Small signals from a sensor on test pass through a circuit board that lies on the rig's deck, a few hundred millimetres from a servo motor's leads. This part houses and screens the board.

- Board: 60 x 84 x 1.6 mm, with 3.2 mm holes at ±24 and ±36 mm from its centre. Solder joints need 2 mm below it. Plugs stand 10 mm high, with 5 mm more for their wires.
- On each long side: one nine-pole D-sub socket, with a body of 19 x 10.5 mm, 8 mm deep, and screws 25 mm apart.
- Coaxial sockets, thread 3/8-32, reaching 11 mm inward: two on the right side, one on the left.
- Plugs are pushed in and pulled out by hand.
- The top must open for service with a hand tool.
- It rests on a flat deck in a dry lab. One a year.

Screening calls for metal all round, and the sockets need firm walls. For a single box I mill it from a block of 6061-T6: 90 x 116 x 30 mm, with walls and floor 3 mm thick and the top open for a lid.

The pocket's corners have a 16 mm radius. That lets a large cutter do the work, and leaves solid metal in each corner for an M3 lid thread 8 mm deep, so no separate posts are needed there.

Four 8 mm posts rise 4 mm above the floor and carry the board clear of its solder joints. They are tapped right through. The wires end at 7 + 1.6 + 10 + 5 = 23.6 mm, well under the rim.

All sockets sit 18 mm up, and their bodies end short of the board's edge. Each D-sub has a 20 x 11.5 mm opening. The coaxial sockets screw straight into threads in the wall, which takes the pull of the plugs.

The part in CadQuery (millimetres):

```python
"""Interface box."""

import cadquery as cq

SIDES = (1, -1)
PITCH = {2: 0.4, 2.5: 0.45, 3: 0.5, 4: 0.7, 5: 0.8, 6: 1, 8: 1.25}  # ISO 261 coarse
TAP_RUN_OUT = 3  # pitches drilled beyond a blind thread


def corners(x, y):
    return [(i * x, j * y) for i in SIDES for j in SIDES]


CAP_THREAD = 8
BOX = (90, 116, 30)
BOX_CORNER = 4
BOX_WALL = 3
LID_SCREWS = corners(40, 53)
BOX_POCKET_R = 16
BOX_POST = (8, 7)
INTERFACE_HOLES = corners(24, 36)
PORT_Z = 18
DSUB_Y = -26
DSUB_CUT = (20, 11.5, 2.2)
DSUB_PITCH = 25
BNC_THREAD = 9.525
BNC_PORTS = [(1, 29), (1, 4), (-1, 19)]


def drill(plane, points, d, depth):
    """Cylinders of diameter d, from the plane along its normal (or against it, if depth < 0)."""
    return plane.pushPoints(points).circle(d / 2).extrude(depth)


def blind_threads(plane, points, m, depth):
    thread = drill(plane, points, m, -depth)
    core = drill(plane, points, m - PITCH[m], -(depth + TAP_RUN_OUT * PITCH[m]))
    return thread.union(core)


def rounded(length, width, r):
    return cq.Sketch().rect(length, width).vertices().fillet(r)


length, width, height = BOX
bottom = cq.Workplane("XY")
top = cq.Workplane("XY", origin=(0, 0, height))

pocket = (
    cq.Workplane("XY", origin=(0, 0, BOX_WALL))
    .placeSketch(rounded(length - 2 * BOX_WALL, width - 2 * BOX_WALL, BOX_POCKET_R))
    .extrude(height)
)
box = (
    cq.Workplane("XY")
    .placeSketch(rounded(length, width, BOX_CORNER))
    .extrude(height)
    .cut(pocket)
    .union(drill(bottom, INTERFACE_HOLES, *BOX_POST))
    .cut(drill(bottom, INTERFACE_HOLES, 3, BOX_POST[1]))
    .cut(blind_threads(top, LID_SCREWS, 3, CAP_THREAD))
)

for s in SIDES:
    side = cq.Workplane("YZ", origin=(s * length / 2, 0, PORT_Z))
    dsub = (
        cq.Workplane("YZ", origin=(s * length / 2, DSUB_Y, PORT_Z))
        .placeSketch(rounded(*DSUB_CUT))
        .extrude(-s * BOX_WALL)
    )
    dsub_screws = [(DSUB_Y + i * DSUB_PITCH / 2, 0) for i in SIDES]
    bnc_ports = [(y, 0) for port_side, y in BNC_PORTS if port_side == s]
    box = (
        box.cut(dsub)
        .cut(drill(side, dsub_screws, 3, -s * 2 * BOX_WALL))
        .cut(drill(side, bnc_ports, BNC_THREAD, -s * BOX_WALL))
    )

result = box
```
